We need 120,000 end caps a year to insulate the connection end of a motor tooth, hold its coil and carry a circuit board clear of the end turns. With x measured from the motor's axis along the tooth and heights from the core's end face, the tooth is 3 mm wide from x = 13.55 to 16.8, has a 0.8 mm hole at x = 17.5 and a tip whose back slopes away on both sides, and is flanked by 0.13 mm liners that stand 0.3 mm proud; the coil is 2.93 mm wide and its end turns rise 1.75 mm above their bed, its 0.39 mm wire starts 0.6 mm up and finishes 1.8 mm up, and both ends rise at radius 17.6 mm, 10° either side of the tooth. The 1 mm board has a 3.1 by 0.8 mm slot at x = 17, neighbouring caps follow every 30° between a 25 mm rotor and a 38 mm housing bore, and the winding may touch 140 °C. As the teeth are joined, a neighbour's round tongue, 0.7 mm across, slides past the cap at radius 18.1 mm, 15° from the tooth.

Hot copper and thin walls call for PPS-GF40, injection moulded. Every feature opens along the motor's axis, so the mould needs no slides, and the flanges have 0.5° of draft. The wire pockets in the outer flange, up to 2.45 mm deep, would drag on the steel with straight walls. They have 0.5° too, and narrow towards the floor by up to 0.02 mm a side, out of the 0.08 mm play round the wire, which leaves 0.06 mm.

A 0.7 mm saddle with 0.3 mm corners beds the end turns, which then reach 2.45 mm. The flanges stand 2.99 mm apart at their narrowest and 2.85 mm high, so the board clears the turns by 0.4 mm, one wire. At their feet a 0.4 mm rebate takes the liners' ends without touching bottom, and the cap seats on steel.

A 0.74 mm dowel places the cap, and two lugs behind the tooth tip stop it turning. Two pockets in the outer flange, with floors at 0.4 and 1.63 mm, guide the wire's start and finish. Sills 0.45 mm deep let the ends lie outward while the board goes on. The wall outside each pocket is only about 0.35 mm, the hardest place to fill. A 2.9 by 0.6 mm tab locates the board and stops 0.05 mm below its top.

CAD program (FreeCAD, mm):

```python
"""Terminal bobbin. The cap under the board, with a pocket and a sill for each end of the wire, and a tab that locates the board."""

import FreeCAD as App
import Part
from FreeCAD import Vector
from math import asin, cos, degrees, radians, sin, tan

TEETH = 12
TOOTH_PITCH = 360 / TEETH
STATOR_BORE = 25.6
TOOTH_W = 3
YOKE_X = 16.8  # the yoke's flat inner face
TIP_ROOT_X, TIP_EDGE = 13.55, 0.45  # the tip tapers from where the tooth widens to this thickness at the slot opening
SLOT_OPENING = 0.3
TONGUE_CIRCLE_R = 18.1
DOWEL_X, DOWEL_HOLE_D = 17.5, 0.8  # behind the tooth, where the flux divides
LINER = 0.13
WINDOW_X0, WINDOW_X1 = TIP_ROOT_X + LINER, YOKE_X - LINER
BOBBIN_D, BOBBIN_BORE = 36.5, 25.9
BOBBIN_GAP = 0.2  # between neighbours
BOBBIN_PLAY = 0.03  # a side, to steel and liner
REBATE_H = 0.4
SADDLE_H, SADDLE_R = 0.7, 0.3  # under the end turns
ROOT_R = 0.15  # where the flanges leave the saddle
FLANGE_H = 2.85  # the board's seat, more than a wire above the end turns
DOWEL_L, LUG_Y0, LUG_Y1, LEAD_IN = 0.6, 2.3, 3.3, 0.12  # a dowel places the bobbin, and two lugs behind the tip clock it
TONGUE_RELIEF_R = 0.5  # lets the neighbour's tongue slide past
POCKET_PLAY = 0.08  # round a lead in the outer flange, at the pocket's mouth
SILL_W, SILL_DEPTH = 0.6, 0.45  # holds a lead out of the board's way
TAB_CIRCLE_R, TAB_L, TAB_W, TAB_H = 17, 2.9, 0.6, 0.95
DRAFT = 0.5
WIRE_PITCH = 0.39
TURNS_A_LAYER = 7
LEAD_CIRCLE_R, LEAD_ANGLE = 17.6, 10  # each end rises through a notch of the board
START_H, END_H = REBATE_H + WIRE_PITCH / 2, 1.82  # above the core: the start runs in under the layers, the end out over their corner
WINDOW_SLACK = (WINDOW_X1 - WINDOW_X0 - (TURNS_A_LAYER + 0.5) * WIRE_PITCH) / 2  # a side
FIRST_TURN_X, FIRST_TURN_Y = WINDOW_X1 - WINDOW_SLACK - WIRE_PITCH / 2, TOOTH_W / 2 + LINER + WIRE_PITCH / 2


def polar(r, angle):
    return Vector(r * cos(radians(angle)), r * sin(radians(angle)), 0)


TIP_ANGLE = TOOTH_PITCH / 2 - degrees(asin(SLOT_OPENING / STATOR_BORE))
TIP_BACK = polar(STATOR_BORE / 2 + TIP_EDGE, TIP_ANGLE)
START_LEAD, END_LEAD = polar(LEAD_CIRCLE_R, -LEAD_ANGLE), polar(LEAD_CIRCLE_R, LEAD_ANGLE)
Z = Vector(0, 0, 1)


def prism(points, direction):
    return Part.Face(Part.makePolygon(points + points[:1])).extrude(direction)


def disc(r0, r1, h, base):
    """A cylinder or cone with its seam on the -x side, clear of the bobbin's faces."""
    if r0 == r1:
        round_solid = Part.makeCylinder(r0, h, base)
    else:
        round_solid = Part.makeCone(r0, r1, h, base)
    return round_solid.rotated(base, Z, 180)


def sector(x0, x1, z0, z1, draft=0.0):
    """A piece of a ring about +x, which leaves a parallel gap to its neighbours, and is open from x0 to x1. It narrows upwards by the draft."""
    h = z1 - z0
    inset = h * tan(radians(draft))
    base = Vector(0, 0, z0)
    piece = disc(BOBBIN_D / 2, BOBBIN_D / 2 - inset, h, base)
    for side in (1, -1):
        half = prism([
            Vector(0, -side * BOBBIN_GAP / 2, z0),
            Vector(0, -side * (BOBBIN_GAP / 2 + inset), z1),
            Vector(0, -side * BOBBIN_D, z1),
            Vector(0, -side * BOBBIN_D, z0),
        ], Vector(BOBBIN_D, 0, 0))
        piece = piece.common(half.rotated(Vector(), Z, side * TOOTH_PITCH / 2))
    piece = piece.cut(disc(BOBBIN_BORE / 2, BOBBIN_BORE / 2 + inset, h, base))
    for side in (1, -1):
        piece = piece.cut(disc(TONGUE_RELIEF_R, TONGUE_RELIEF_R + inset, h, base + polar(TONGUE_CIRCLE_R, side * TOOTH_PITCH / 2)))
    window = prism([
        Vector(x0, -BOBBIN_D / 2, z0),
        Vector(x1, -BOBBIN_D / 2, z0),
        Vector(x1 + inset, -BOBBIN_D / 2, z1),
        Vector(x0 - inset, -BOBBIN_D / 2, z1),
    ], Vector(0, BOBBIN_D, 0))
    return piece.cut(window)


def tip_back(y):
    return Vector(TIP_ROOT_X + BOBBIN_PLAY + (TIP_BACK.x - TIP_ROOT_X) * (y - TOOTH_W / 2) / (TIP_BACK.y - TOOTH_W / 2), y, 0)


def end_cap(flange_h):
    """A foot that stands between the liners' ends, a saddle over the tooth, and two flanges that lie flush with the liners."""
    rebate_x0, rebate_w = TIP_ROOT_X - BOBBIN_PLAY, YOKE_X - TIP_ROOT_X + 2 * BOBBIN_PLAY
    saddle_w = TOOTH_W - 2 * BOBBIN_PLAY
    saddle = Part.makeBox(rebate_w, saddle_w, SADDLE_H, Vector(rebate_x0, -saddle_w / 2, 0))
    saddle = saddle.makeFillet(SADDLE_R, [e for e in saddle.Edges if e.CenterOfMass.z > SADDLE_H - 0.01 and e.BoundBox.XLength > 1])
    foot = sector(rebate_x0, rebate_x0 + rebate_w, 0, REBATE_H)
    flanges = sector(WINDOW_X0, WINDOW_X1, REBATE_H, flange_h, DRAFT)
    cap = saddle.fuse(foot.Solids + flanges.Solids).removeSplitter()

    roots = [
        e for e in cap.Edges
        if all(abs(v.Y) < TOOTH_W / 2 and v.Z <= SADDLE_H + ROOT_R for v in e.Vertexes)
        and REBATE_H + ROOT_R < e.CenterOfMass.z < SADDLE_H + ROOT_R
        and e.BoundBox.XLength < ROOT_R
    ]
    cap = cap.makeFillet(ROOT_R, roots)

    lug = prism([tip_back(LUG_Y0), Vector(rebate_x0, LUG_Y0, 0), Vector(rebate_x0, LUG_Y1, 0), tip_back(LUG_Y1)], Z * -DOWEL_L)
    dowel = Part.makeCylinder(DOWEL_HOLE_D / 2 - BOBBIN_PLAY, DOWEL_L, Vector(DOWEL_X, 0, -DOWEL_L))
    cap = cap.fuse([lug, lug.mirror(Vector(), Vector(0, 1, 0)), dowel]).removeSplitter()
    return cap.makeChamfer(LEAD_IN, [e for e in cap.Edges if e.CenterOfMass.z < -DOWEL_L + 0.001])


def rounded_rectangle(x0, x1, y0, y1, r, z):
    corners = ((x1 - r, y1 - r, 0), (x0 + r, y1 - r, 90), (x0 + r, y0 + r, 180), (x1 - r, y0 + r, 270))
    arcs = [Part.makeCircle(r, Vector(x, y, z), Z, angle, angle + 90) for x, y, angle in corners]
    edges = []
    for arc, following in zip(arcs, arcs[1:] + arcs[:1]):
        edges += [arc, Part.makeLine(arc.valueAt(arc.LastParameter), following.valueAt(following.FirstParameter))]
    return Part.Wire(edges)


room = WIRE_PITCH / 2 + POCKET_PLAY
bobbin = end_cap(FLANGE_H)
for y0, y1, lead_h in ((START_LEAD.y, -FIRST_TURN_Y, START_H), (END_LEAD.y, END_LEAD.y, END_H)):
    depth = FLANGE_H - lead_h + WIRE_PITCH / 2
    outlines = []
    for inset, z in ((depth * tan(radians(DRAFT)), FLANGE_H - depth), (0, FLANGE_H)):  # narrows towards the floor, to leave the mould
        outlines.append(rounded_rectangle(
            FIRST_TURN_X - room + inset, START_LEAD.x + room - inset,
            y0 - room + inset, y1 + room - inset,
            WIRE_PITCH / 2 - inset, z))
    bobbin = bobbin.cut(Part.makeLoft(outlines, True, True))

for lead in (START_LEAD, END_LEAD):
    bobbin = bobbin.cut(Part.makeBox(BOBBIN_D / 2, SILL_W, SILL_DEPTH, Vector(lead.x, lead.y - SILL_W / 2, FLANGE_H - SILL_DEPTH)))

tab_x0, tab_x1, tab_y = TAB_CIRCLE_R - TAB_W / 2, TAB_CIRCLE_R + TAB_W / 2, (TAB_L - TAB_W) / 2
a, b = Vector(tab_x1, -tab_y, FLANGE_H), Vector(tab_x1, tab_y, FLANGE_H)
c, d = Vector(tab_x0, tab_y, FLANGE_H), Vector(tab_x0, -tab_y, FLANGE_H)
slot = Part.Wire([
    Part.LineSegment(a, b).toShape(),
    Part.Arc(b, Vector(TAB_CIRCLE_R, TAB_L / 2, FLANGE_H), c).toShape(),
    Part.LineSegment(c, d).toShape(),
    Part.Arc(d, Vector(TAB_CIRCLE_R, -TAB_L / 2, FLANGE_H), a).toShape(),
])
bobbin = bobbin.fuse(Part.Face(slot).extrude(Z * TAB_H)).removeSplitter()
bobbin = bobbin.makeChamfer(LEAD_IN, [e for e in bobbin.Edges if e.CenterOfMass.z > FLANGE_H + TAB_H - 0.001])

result = bobbin
Part.show(result)
```
